Each ingredient tray of a cooking robot clips onto a tipping carrier; with four per machine, 80,000 are needed a year. Measure from the hinge rod's axis, x away from the pan, z up, tray level. The rod is 5 mm across, in a bay 64 mm wide and 88 mm long with a ledge at z 2. The tray's foot, 126 × 67 mm, stands at z 4.5 with its centre at x 80. Its skirt is 63.5 mm wide inside, and has a window in each side at x 80 and two in its near end at x 17, 20.5 mm either side of the middle. The windows are 10.6 mm wide in the sides and 6 mm in the end, and reach from z 6.4 to 9.1. A lifter finger, 11 mm wide with a 9 mm round tip and a 4 × 24 mm cross pin, pushes from below at x 58, slides to x 24 and tips the carrier by 120°. It must also pull it back, and may stand up to 2 mm off the carrier's middle. A stainless tab, 68 × 30 × 0.5 mm, lies flush in the carrier's top from x 8 to 76 and covers the finger's track; a 2.2 × 6.5 mm screw at x 71 holds it. Tray and food weigh 0.6 kg. The user removes the tray by hand, with about 20 N.

The tray has to snap on and off daily, so I use unfilled PA6, which bends further than a glass-filled grade. The carrier is a 2.5 mm plate, 63 mm wide, with a rib down each side and a 14 mm knuckle round the rod. The knuckle is hollow, so only its two end walls turn on the rod.

Two hooks, 5 mm wide, enter the windows at the tray's near end. The tray goes under them first and is then pressed down over two barbs. Each barb sits on a side rib that a 20.4 mm slit frees as a spring arm. It gives way by 0.8 mm, about 1.4% strain in a 2 mm arm. But nothing holds the carrier down in its bay: about 3 N at the full tray's outer end tips both, long before the barbs let go. A catch at the carrier's free end would need 20 × 165 / 87 = 38 N, and the lifter would have to break it at every tip. So the lifter itself holds the carrier. I ask the designer of the controls for a command that brings each empty tray to the lifter, tips it by 30° and stops there until the user confirms. The pin then stands in the carrier's track at x 41, and the user pulls the tray off with one hand. With the power off it takes two, and the instructions must say so: tip the empty tray up, hold the carrier by its side ribs and pull the tray off with the other hand.

Under the plate, two ledges form a track from x 18 to 47. The finger's tip pushes on the plate, and its pin runs above the ledges with 0.3 mm of play, so the lifter can pull the tray back from beyond upright. The ledges also hold the carrier while the user takes the tray off: 20 N at the tray's outer end, 165 mm from the rod, puts 20 × 165 / 41 = 80 N on the pin, which the lifter's self-locking worm gear has to hold. Each 2 mm ledge takes 40 N, which bends it to about 30 MPa; moist PA6 yields at about 40. Windows over the ledges let the mould form them without slides.

The part in CadQuery (millimetres):

```python
"""Carrier. Here x runs toward the pan, and the hinge rod's axis lies at x 84, z 8."""

import math
import cadquery as cq

WALL = 2.5
DRAFT = 1
PIN_DRAFT = 0.5
SHUT_OFF = 3  # the lean of faces on which a mould's halves shut
SCREW, PILOT = 2.2, 1.75  # thread-forming screw: hole in its boss
BAY_X, CARRIER_W, CARRIER_Z = -4, 63, 10
PIVOT_X = 84
PIVOT_Z = 8
PIVOT_D = 5
KNUCKLE_R = 7
TRAY_FOOT = (126, 67)
TRAY_X = 4
TRAY_Z = 12.5
TAB_X, TAB_W, TAB_T, TAB_SCREW = (8, 76), 30, 0.5, 13
FINGER_W = 11
LIFT_PIN_L = 24


def upright(x, y, z0, z1):
    """A workplane at z0 that faces z1."""
    return cq.Workplane(cq.Plane((x, y, z0), (1, 0, 0), (0, 0, z1 - z0)))


def brick(x0, x1, y0, y1, z0, z1, draft=0):
    """A block carried from z0 to z1, narrowing by the draft as it goes."""
    plane = upright((x0 + x1) / 2, (y0 + y1) / 2, z0, z1)
    return plane.rect(x1 - x0, y1 - y0).extrude(abs(z1 - z0), taper=draft)


def peg(d, z0, z1, at=(0, 0), draft=DRAFT):
    """A round pin, d across at z0, narrowing toward z1."""
    return upright(*at, z0, z1).circle(d / 2).extrude(abs(z1 - z0), taper=draft)


HOOK_X, HOOK_L, BARB_Z, SPRING_ARM_L = TRAY_X, 10, TRAY_Z + 2, 21
TOE_X, TOE_Y, TOE_W, TOE_REACH = TRAY_X + TRAY_FOOT[0] / 2, 20.5, 5, 2.2  # two hooks hold the tray's inner end down: it goes under them first, and is then pressed onto the barbs
TRACK_X, TRACK_Y, TRACK_Z = (PIVOT_X - 47, PIVOT_X - 18), (FINGER_W / 2 + 2.3, LIFT_PIN_L / 2 + 2.3), 3.2  # the finger may stand 2 off the carrier's middle

half, rib = CARRIER_W / 2, 2

carrier = (
    brick(BAY_X + 0.6, PIVOT_X, -half, half, CARRIER_Z, TRAY_Z)
    .union(cq.Workplane("XZ", origin=(PIVOT_X, 0, PIVOT_Z)).circle(KNUCKLE_R).extrude(half, both=True))
    .union(brick(PIVOT_X - KNUCKLE_R, PIVOT_X, -half, half, PIVOT_Z, CARRIER_Z))
)
for s in (-1, 1):
    y0, y1 = sorted((s * (half - rib), s * half))
    carrier = carrier.union(brick(6, PIVOT_X, y0, y1, CARRIER_Z, PIVOT_Z - 3, PIN_DRAFT))

hollow = (
    cq.Workplane("XZ")
    .polyline([
        (PIVOT_X - 7.2, 0), (PIVOT_X + 7.2, 0), (PIVOT_X + 7.2, PIVOT_Z), (PIVOT_X + 4.7, PIVOT_Z),
        (PIVOT_X + 4.6, PIVOT_Z + 4.5), (PIVOT_X - 4.6, PIVOT_Z + 4.5),
        (PIVOT_X - 4.7, PIVOT_Z), (PIVOT_X - 7.2, PIVOT_Z),
    ])
    .close()
    .extrude(half - WALL, both=True)
    .edges("|Y and >Z")
    .fillet(4.3)
)
carrier = carrier.cut(hollow)

for s in (-1, 1):
    # the side rib ends as a spring arm, whose barb enters the tray's skirt; a pull of some 20 N draws it over the barb's ramp
    y0, y1 = sorted((s * (half - rib - 1.6), s * (half - rib)))
    carrier = carrier.cut(brick(BAY_X, BAY_X + SPRING_ARM_L, y0, y1, CARRIER_Z, TRAY_Z))
    barb = [
        (half - rib, TRAY_Z), (half, TRAY_Z), (half, BARB_Z - 0.2), (half + 1.05, BARB_Z + 0.7),
        (half + 1.05, BARB_Z + 0.9), (half - 0.3, BARB_Z + 2.4), (half - rib + 0.1, BARB_Z + 2.4),
    ]
    carrier = carrier.union(
        cq.Workplane("YZ", origin=(HOOK_X - HOOK_L / 2, 0, 0))
        .polyline([(s * y, z) for y, z in barb])
        .close()
        .extrude(HOOK_L)
    )
    carrier = carrier.union(
        brick(TOE_X - TOE_REACH, TOE_X + 3, s * TOE_Y - TOE_W / 2, s * TOE_Y + TOE_W / 2, TRAY_Z, BARB_Z + 2, DRAFT)
    )
    # track for the lifter's pin, which pulls the tray back, and holds the carrier at 30 degrees while the user takes the tray off
    for ys, z in (
        ((TRACK_Y[1] - 0.4, TRACK_Y[1] + rib + 0.3), CARRIER_Z),
        ((TRACK_Y[0], TRACK_Y[1] + 1), TRACK_Z),
    ):
        y0, y1 = sorted(s * y for y in ys)
        carrier = carrier.union(brick(*TRACK_X, y0, y1, z, TRACK_Z - rib, DRAFT))

# windows over the tracks and under the toes
for s in (-1, 1):
    y0, y1 = sorted((s * (TRACK_Y[0] - 0.55), s * (TRACK_Y[1] + 0.55)))
    carrier = carrier.cut(brick(TRACK_X[0] - 0.55, TRACK_X[1] + 0.55, y0, y1, TRAY_Z, TRACK_Z, SHUT_OFF))
    y = s * TOE_Y
    carrier = carrier.cut(
        brick(TOE_X - TOE_REACH - 0.3, TOE_X + 0.4, y - TOE_W / 2 - 0.3, y + TOE_W / 2 + 0.3, CARRIER_Z, BARB_Z + 0.1, DRAFT)
    )

# recess for the tab
carrier = carrier.cut(
    brick(TAB_X[0] - 0.2, TAB_X[1] + 0.2, -TAB_W / 2 - 0.2, TAB_W / 2 + 0.2, TRAY_Z - TAB_T, TRAY_Z)
    .edges("|Z")
    .fillet(2)
)

# the tab's screw boss, cored from its end for a thread-forming screw
boss_end = CARRIER_Z - 5
flare = 2 * (CARRIER_Z - boss_end) * math.tan(math.radians(PIN_DRAFT))
carrier = (
    carrier.union(peg(2.1 * SCREW + flare, CARRIER_Z, boss_end, (TAB_SCREW, 0), PIN_DRAFT))
    .cut(peg(PILOT, boss_end, CARRIER_Z, (TAB_SCREW, 0), PIN_DRAFT))
    .cut(peg(PILOT, CARRIER_Z - 0.1, TRAY_Z, (TAB_SCREW, 0), 0))
)

# bores for the hinge rod
for s in (-1, 1):
    carrier = carrier.cut(
        cq.Workplane("XZ", origin=(PIVOT_X, s * (half + 1), PIVOT_Z)).circle((PIVOT_D + 0.25) / 2).extrude(s * 4)
    )

result = carrier
```
